To dose liquid, a peristaltic pump head pinches a silicone tube, 3.2 mm outside and 1 mm inside, against a track of 15 mm radius, with three of these rollers to a head and 7,200 needed a year. Each rolls between the tube and a 6 mm steel spindle on the track's axis, which turns at 325 rpm and drives it by friction alone, while a 4 mm pin of a cage leads it round. Between the cage's disc and the head's cover there is 11.7 mm for its length, with the tube about midway; it runs without grease and is steamed at 121 °C for 30 minutes with the tube in place.

The diameter decides whether the tube closes. With 10.2 mm, the room left at the track is 15 − 3 − 10.2 = 1.8 mm, against 2.2 mm for the tube's two walls, so they are squeezed to 0.8 of their thickness. At 9.6 mm the room would be 2.4 mm and the tube would leak.

The bore is 4.5 mm on a 4 mm pin. This play lets the tube press the roller onto the spindle; a close fit could hold it off, and the friction drive would slip. A length of 11 mm leaves 0.7 mm free.

PEEK keeps its size in steam at 121 °C and runs dry on steel. At 7,200 a year it is moulded, which asks for draft. The mould parts at mid-length, so the roller is 10.2 mm there and 10.1 mm at its ends, and its widest part meets the tube. The gate lies on an end face, clear of the running surface. The parting line can't: it runs round the widest part, against tube and spindle, so its flash must be taken off flush before the roller is fitted, or it would wear the tube.

CAD program (CadQuery, mm):

```python
"""Roller."""

import cadquery as cq

ROLLER_D, ROLLER_L, ROLLER_PIN, ROLLER_PLAY = 10.2, 11, 4, 0.25  # on the spindle, it closes the tube to 0.8 of two walls

r, bore, draft = ROLLER_D / 2, ROLLER_PIN / 2 + ROLLER_PLAY, 0.05

result = (
    cq.Workplane("XZ")
    .polyline([
        (bore + draft, 0),
        (r - draft, 0),
        (r, ROLLER_L / 2),
        (r - draft, ROLLER_L),
        (bore + draft, ROLLER_L),
        (bore, ROLLER_L / 2),
    ])
    .close()
    .revolve(360, (0, 0, 0), (0, 1, 0))
)
```
